- Covers the spinning rotor of a hip motor, holds the driver board over it and sheds the motor's heat to passing air.
- Datum: the mounting plate's face, on the motor axis.
- Plate: round, 40.5 mm radius, with a ring groove 1.1 mm deep, 66 mm inside and 72 mm outside.
- Rotor: 68 mm across, from 6.0 to 23.1 mm. Its 18 mm boss goes on to 24.0 mm, and a 6 mm sensor magnet to 26.0 mm.
- Board: its underside lies 28.0 mm up, so that its sensor chip faces the magnet. Four fixing points at ±12 mm in both directions.
- Leads: a group about 10 mm wide leaves on one side, within 5 mm of the plate.
- Room: from 17.5 mm up, the outer shell's opening is 73.4 mm across.
- No drive torque passes through it. The motor loses 12 W for long and 88 W at peak.
- Needed: 600 a year, two per product.

Between the 68 mm rotor and the 73.4 mm opening there is 2.7 mm a side for air gap, wall and clearance. I turn a can of 6061-T6, 72 mm outside and 69.4 mm inside. The wall is 1.3 mm and the rotor has 0.7 mm of air. Aluminium spreads the heat, and the part is anodised.

A 1 mm spigot in the plate's groove centres it. The 80 mm flange is 2 mm thick and takes six M2 screws on a 38.1 mm radius, where their 3.8 mm heads just clear the wall.

The roof is 1.5 mm thick and lies 0.7 mm above the rotor's disc. A 20 mm hole lets boss and magnet through, so the magnet ends 2 mm under the board. Four 5 mm posts are milled on the roof and carry the board. Their M2 threads run on through the roof for 4.2 mm of length.

A notch 12 mm wide and 5.5 mm high lets the leads out under the rotor.

CAD program (CadQuery, mm):

```python
"""Drive housing. The motor axis is z, and the mounting plate's face lies at z = 12.5."""

import cadquery as cq

PLATE_Z = 8.5
PLATE_T = 4
PLATE_TOP = PLATE_Z + PLATE_T
CAN_OD, CAN_ID, CAN_FLANGE, CAN_FLANGE_T, CAN_ROOF, CAN_TOP, CAN_HOLE = 72, 69.4, 80, 2, 36.3, 37.8, 20
CAN_SPIGOT, CAN_SCREW_R, CAN_SCREW_ANGLES, CAN_NOTCH = 1, 38.1, range(0, 360, 60), (12, 18)
BOARD_Z = 40.5
BOARD_POSTS, BOARD_POST_D = [(x, y) for x in (-12, 12) for y in (-12, 12)], 5

CAN_FLANGE_TOP = PLATE_TOP + CAN_FLANGE_T
# (radius, z) corners of the half section
DRIVE_HOUSING = [
    (CAN_ID / 2, PLATE_TOP - CAN_SPIGOT),
    (CAN_OD / 2 - 0.33, PLATE_TOP - CAN_SPIGOT),
    (CAN_OD / 2 - 0.03, PLATE_TOP - CAN_SPIGOT + 0.3),
    (CAN_OD / 2 - 0.03, PLATE_TOP),
    (CAN_FLANGE / 2, PLATE_TOP),
    (CAN_FLANGE / 2, CAN_FLANGE_TOP),
    (CAN_OD / 2, CAN_FLANGE_TOP),
    (CAN_OD / 2, CAN_TOP - 1.4),
    (CAN_OD / 2 - 1.4, CAN_TOP),
    (CAN_HOLE / 2, CAN_TOP),
    (CAN_HOLE / 2, CAN_ROOF),
    (CAN_ID / 2 - 0.5, CAN_ROOF),
    (CAN_ID / 2, CAN_ROOF - 0.5),
]

can = cq.Workplane("XZ").polyline(DRIVE_HOUSING).close().revolve(360, (0, 0, 0), (0, 1, 0))

posts = (
    cq.Workplane("XY", origin=(0, 0, CAN_TOP))
    .pushPoints(BOARD_POSTS)
    .circle(BOARD_POST_D / 2)
    .extrude(BOARD_Z - CAN_TOP)
)
post_holes = (
    cq.Workplane("XY", origin=(0, 0, CAN_ROOF))
    .pushPoints(BOARD_POSTS)
    .circle(2 / 2)
    .extrude(BOARD_Z - CAN_ROOF)
)
screw_holes = (
    cq.Workplane("XY", origin=(0, 0, PLATE_TOP))
    .polarArray(CAN_SCREW_R, 0, 360, len(CAN_SCREW_ANGLES))
    .circle(2.2 / 2)
    .extrude(CAN_FLANGE_T)
)
notch = (
    cq.Workplane("XY", origin=(0, CAN_ID / 2 - 2, 0))
    .box(CAN_NOTCH[0], CAN_FLANGE / 2, CAN_NOTCH[1], centered=(True, False, False))
)

result = can.union(posts).cut(post_holes).cut(screw_holes).cut(notch)
```
